This plate is the roof of a robot's tilting ball launcher. Positions are (mm right of centre as seen from the front, mm ahead of the tilt axis).

A matching floor lies 153 mm below. Between them a foam ball, 254 mm across, waits with its centre midway at (0, 278) and leaves forward. The plate must guide it. Flywheel shafts stand at (±126.5, 410) in flanged bearings, 28 mm outside and 8 wide, fitted from below; they turn at 6,240 rpm.

Posts with M5 threads meet the plate at (±129, 343), (±140, 238) and (±129, 46), and a cylinder bulkhead at (±13, 104). An air valve hangs underneath on M4 screws at (7, 68) and (73, 68). Hoses come up near the axis, out to 84 mm each side.

Aiming puts 78 N on the flywheel end, shared with the floor. Everything here is weight the aiming motor lifts, and other robots will hit it. One a year.

At the plate's inner face, 76.5 mm above its centre, the ball is 203 mm across. A slot 200 mm wide, open to the front and rounded about the ball's resting place, therefore guides it by its edges, with no rails.

Weight and knocks decide the material. Polycarbonate sheet, 6 mm thick, weighs less than half as much as aluminium and springs back. The plate is routed in one piece. Beside the slot, two arms 65 mm wide carry the bearings. With 39 N on this plate, the stress at the post holes 238 mm ahead is 39 x 172 / 815 = 8 MPa.

The bearing seats are 0.08 mm under size, a firmer press than metal would need, with a lead-in on the face that the bearings enter. A window of 190 x 60 mm at the axis lets the hoses through and saves weight. The tail narrows from 330 to 280 mm.

The model, in CadQuery:

```python
"""Upper launcher plate. Fitted with its own top face down, toward the lower plate.

As fitted, y runs to the rear from the tilt axis, and x to the left as seen from the front: both opposite to the brief's positions.
"""

import cadquery as cq

PLATE = 6
CLEAR = {3: 3.4, 4: 4.5, 5: 5.5, 6: 6.6}
BEARING_SEAT = 28
PLASTIC_PRESS = 0.08
LEAD_IN = 0.5
FLY_X = 126.5
FLY_U = -410
BALL_SLOT, BALL_SEAT_U, LAUNCHER_X, LAUNCHER_TAIL_X, LAUNCHER_TAIL_U = 100, -278, 165, 140, 40
LAUNCHER_POSTS = [(129, -343), (140, -238), (129, -46)]
BULKHEAD_U = -104
BULKHEAD_SCREWS = 26
LAUNCHER_WINDOW, LAUNCHER_WINDOW_U = (190, 60), -8  # cable way and lightening
ON_TRAY = {
    "Intake valve": ((-176, 145), [(0, -33), (0, 33)]),
}
PUSHER_VALVE = (40, -68)


def pair(centre, spacing):
    return [(centre[0] + way * spacing / 2, centre[1]) for way in (-1, 1)]


def both_sides(points):
    return [(side * x, y) for side in (-1, 1) for x, y in points]


FLY_SHAFTS = both_sides([(FLY_X, FLY_U)])


def launcher_blank():
    """A U whose slot carries the ball by its edges."""
    nose_r = (LAUNCHER_X - BALL_SLOT) / 2
    half = [(LAUNCHER_X, FLY_U - 26), (LAUNCHER_X, -130), (LAUNCHER_TAIL_X, -80), (LAUNCHER_TAIL_X, LAUNCHER_TAIL_U)]
    slot = (
        cq.Workplane("XY")
        .center(0, BALL_SEAT_U - BALL_SLOT)
        .slot2D(4 * BALL_SLOT, 2 * BALL_SLOT, 90)
        .extrude(PLATE)
    )
    window = (
        cq.Workplane("XY")
        .center(0, LAUNCHER_WINDOW_U)
        .rect(*LAUNCHER_WINDOW)
        .extrude(PLATE)
        .edges("|Z")
        .fillet(12)
    )
    shoulders = cq.selectors.BoxSelector(
        (-LAUNCHER_X - 1, -140, -1), (LAUNCHER_X + 1, LAUNCHER_TAIL_U + 1, PLATE + 1)
    )
    return (
        cq.Workplane("XY")
        .polyline(half + [(-x, u) for x, u in half[::-1]])
        .close()
        .extrude(PLATE)
        .cut(slot)
        .edges("|Z")
        .edges("<Y")
        .fillet(nose_r - 8)
        .edges("|Z")
        .edges(shoulders)
        .fillet(12)
        .cut(window)
    )


def pusher_valve_screws():
    return [(PUSHER_VALVE[0] + y, PUSHER_VALVE[1] + x) for x, y in ON_TRAY["Intake valve"][1]]


plate = (
    launcher_blank()
    .faces(">Z")
    .workplane(origin=(0, 0, PLATE))
    .pushPoints(both_sides(LAUNCHER_POSTS) + pair((0, BULKHEAD_U), BULKHEAD_SCREWS))
    .hole(CLEAR[5])
    .pushPoints([(-x, u) for x, u in pusher_valve_screws()])
    .hole(CLEAR[4])
    # bearing seats, each with a 90 degree lead-in
    .pushPoints(FLY_SHAFTS)
    .cskHole(BEARING_SEAT - PLASTIC_PRESS, BEARING_SEAT - PLASTIC_PRESS + 2 * LEAD_IN, 90)
)

result = plate
```
